- Job: carry the heat of a radio and a video computer out through the nylon lid of a small sealed robot, into the air above.
- Datum: the robot's middle, x to the side, y to the rear.
- Heat arrives from below through a soft pad of 40 x 22 mm at (-26, -66), which brings 4 W, and a metal block of 20 x 25 mm at (0, 0).
- Pad and block reach the part through openings in the lid, of 42 x 24 mm and 20.8 x 25.8 mm about the same centres. The part must close both.
- The lid is 3 mm thick there. The part must lie flush with its top and leave at least 1.2 mm of nylon beneath.
- The lid is flat for x within 54 mm either way. Screw wells end at y = -95.7 and a rail's base starts at y = 34.
- Outdoors, air up to 40 °C, under water to 1 m. Nothing may leak past it.
- 100 a year.

The air is the bottleneck, so area matters most. I use nearly the whole flat: 106 x 116 mm, centred at y = -30. At 10 W/m²K that is about 8 K for each watt, so the radio alone warms it by some 33 K. The computer's share has to be measured. In air at 40 °C the radio alone thus brings the plate to 73 °C, which burns a hand that picks the robot up. So its top bears a hot-surface sign, 25 mm high: a yellow and black polyester label that stands 150 °C. It only warns, and the robot is to be switched off and then lifted by its wheels, which could otherwise start in the hand.

Aluminium sheet spreads the heat from the two small contacts. At 1.5 mm thick it lies flush and leaves 1.5 mm of nylon under it. 5052 stands up to weather, and a dark anodised face radiates better than a bare one. But a dark face also takes in about 10 W of full sun, which by the sum above warms it by another 80 K. So its top is powder-coated white instead: that radiates as well and takes in some 3 W, or 25 K. With the radio's heat this still makes 98 °C in air at 40 °C, so in such sun the robot has to stand in the shade. The underside stays free of powder, which would hold back the heat from pad and block.

It has no holes. Bonded over its whole recess, it needs no screws, and each screw would be another leak. The corners have a 6 mm radius, so that the sealant has no sharp corner to peel from. A flat blank from the laser needs no tool.

CAD program (build123d, mm):

```python
"""Deck plate. Its top is powder-coated white and bears a hot-surface sign, 25 mm high."""

from build123d import *

THREADS = {3: (0.5, 2.5, 3.4), 4: (0.7, 3.3, 4.5), 5: (0.8, 4.2, 5.5), 6: (1, 5, 6.6)}
M3_CLEAR = THREADS[3][2]
SHEET_T = 1.5
DECK_PLATE = (106, 116, 6, 0, -30)
ADD = Mode.ADD
CUT = Mode.SUBTRACT


def rect(w, h, r=0, x=0, y=0, grow=0):
    """Corners of a rectangle about (x, y), each with its radius."""
    return [(x + a * (w / 2 + grow), y + b * (h / 2 + grow), max(r + grow, 0) if r else 0) for a, b in ((-1, -1), (1, -1), (1, 1), (-1, 1))]


def figure(corners, plane=Plane.XY):
    """A sketch through corners (u, v) or (u, v, radius)."""
    with BuildSketch(plane) as sketch:
        Polygon(*[corner[:2] for corner in corners], align=None)
        for u, v, *radius in corners:
            if any(radius):
                fillet(sketch.vertices().sort_by_distance((u, v, 0))[0], radius[0])
    return sketch.sketch


def prism(corners, start, end, plane=Plane.XY, mode=ADD):
    extrude(figure(corners, plane.offset(start)), amount=end - start, dir=plane.z_dir, mode=mode)


def bosses(spots, d, start, end, plane=Plane.XY, mode=ADD):
    with BuildSketch(plane.offset(start)) as sketch:
        with Locations(*spots):
            Circle(d / 2)
    extrude(sketch.sketch, amount=end - start, dir=plane.z_dir, mode=mode)


def holes(spots, d, start, end, plane=Plane.XY):
    bosses(spots, d, start, end, plane, CUT)


corners = rect(*DECK_PLATE)
thickness = SHEET_T
spots = ()
d = M3_CLEAR
windows = ()

with BuildPart() as part:
    prism(corners, 0, thickness)
    if spots:
        holes(spots, d, 0, thickness)
    for window in windows:
        prism(window, 0, thickness, mode=CUT)

result = part.part
```
